Six fans stand in a row across a 2U server, each in a holder that lifts out upward, and this piece locates them and parts the drive side from the computer side. Heights are from the chassis floor, x from the centre. The holders are 65.2 mm square and 39.6 mm deep, with axes 41 mm up at x −148 to 182, every 66 mm. Each has two feet whose inner faces are 18.9 mm from its axis, and a snap barb 8 mm wide on its front, 76 to 80 mm up. Two 6 mm cables pass at x −201, 43 and 59 mm up, gripped by a slit foam block of 34 x 46 x 10 mm that is glued inside the front upright and shuts their opening. A moving cable loop passes below 23 mm, outward of x −182. A cover latch 12 mm wide hooks in from behind at x −148.5, 78 to 82 mm up. Side walls are at x ±223, the cover 84 mm up; the cover's skirts reach in to x ±221.6 from 69 mm up, and a flat ribbon cable runs along the inside of each wall, 49 mm up. 20,000 a year.

A trough folded from 1 mm galvanised steel holds the fans between two uprights, and its floor takes the rivets to the chassis. The uprights are 40.6 mm apart, which gives each holder 0.5 mm front and back. Both have 58 mm holes on the fan axes.

Two tabs per fan are cut and raised from the floor. They stand between the holder's feet with 0.4 mm of play each side and fix it sideways, so no extra brackets are needed. A 9 mm wide slot in the front upright takes each snap barb.

The rear upright has a 13 mm slot for the cover latch. The two fixed cables get a window of 26 x 38 mm with round corners. The lower left corner is cut away entirely, 26 mm high, so that the cable loop can roll through.

Hands meet the top edges of the uprights whenever a fan is lifted out, and left square they could cut a finger. Those edges are broken by 0.2 mm on both faces, which leaves 0.6 mm of flat between. The other cut edges are left square.

CAD program (CadQuery, mm):

```python
"""Fan wall.

z = 0 is the underside of the 1 mm chassis floor, so heights here are 1 mm more than those given from the floor.
y runs back from the face of the rack posts.
"""

import cadquery as cq

T, R = 1, 1  # sheet and inner bend radius
BREAK = 0.2  # chamfer on the cut edges that hands meet
HALF = 224
WALL = HALF - T
TOUCH_X = 148.5
LATCH_NOSE_Z = (79, 81.5)
LATCH_PLAY = 0.5
RAIL_MID = 17.5
FANS, FAN_Z, FAN, FAN_D, FAN_Y = [-148 + 66 * k for k in range(6)], 42, 60, 38, 413.5
HOLDER_FACE, HOLDER_LEG, HOLDER_BARB_Z = -1.6, 20, 80
TROUGH_Y, TROUGH_TOP = (FAN_Y + HOLDER_FACE - 0.5, FAN_Y + FAN_D + 0.5), 84.5
HARNESS_X = -201
HARNESS_Z = (60, 44)
FOAM = (34, 46, 10)
LOOP_X = -185


def block(x, y, z):
    """A box by its spans along x, y and z."""
    return cq.Workplane(origin=(x[0], y[0], z[0])).box(x[1] - x[0], y[1] - y[0], z[1] - z[0], centered=False)


def upright(y):
    """A workplane across the trough, that extrudes towards the front."""
    return cq.Workplane("XZ", origin=(0, y, 0))


front, back = TROUGH_Y[0] - T / 2, TROUGH_Y[1] + T / 2
through = (front - T, back + T)
depth = through[1] - through[0]
length = 2 * WALL - 5
middle = FAN_Y + FAN_D / 2

# Bent sheet
outside = block((-length / 2, length / 2), (front - T / 2, back + T / 2), (T, TROUGH_TOP)).edges("|X and <Z").fillet(R + T)
inside = block((-HALF, HALF), TROUGH_Y, (2 * T, TROUGH_TOP + T)).edges("|X and <Z").fillet(R)
wall = outside.cut(inside)
wall = wall.edges("|X and >Z").chamfer(BREAK)  # top edges of both uprights, on both faces

wall = wall.cut(upright(through[1]).pushPoints([(x, FAN_Z) for x in FANS]).circle((FAN - 2) / 2).extrude(depth))

harnesses = (
    upright(through[1])
    .center(HARNESS_X, sum(HARNESS_Z) / 2)
    .rect(FOAM[0] - 8, FOAM[1] - 8)
    .extrude(depth)
    .edges("|Y")
    .fillet(4)
)
wall = wall.cut(harnesses)
wall = wall.cut(block((-HALF, LOOP_X + 7), through, (0, RAIL_MID + 9.5)))  # the moving cable loop rolls through

barb_z = (HOLDER_BARB_Z - 3.2, HOLDER_BARB_Z + 1 + LATCH_PLAY)
wall = wall.cut(
    upright(front + T)
    .pushPoints([(x, sum(barb_z) / 2) for x in FANS])
    .rect(9, barb_z[1] - barb_z[0])
    .extrude(2 * T)
)
wall = wall.cut(
    block((-TOUCH_X - 6.5, -TOUCH_X + 6.5), (back - T, back + T), (74.5, LATCH_NOSE_Z[1] + 0.2))
)  # cover latch seat

# Tabs that stand up square between each holder's legs
windows = [(x + side * (HOLDER_LEG - 4), middle) for x in FANS for side in (1, -1)]
tabs = [(x + side * (HOLDER_LEG - 2), middle) for x in FANS for side in (1, -1)]
wall = wall.cut(cq.Workplane(origin=(0, 0, T)).pushPoints(windows).rect(4, 16).extrude(T))
wall = wall.union(cq.Workplane(origin=(0, 0, 1.5 * T)).pushPoints(tabs).rect(T, 16).extrude(4))

trough_seats = [(x, middle) for x in (FANS[0], *FANS[2:4], FANS[5])]
wall = wall.cut(cq.Workplane().pushPoints(trough_seats).circle(3.1 / 2).extrude(3 * T))

result = wall
```
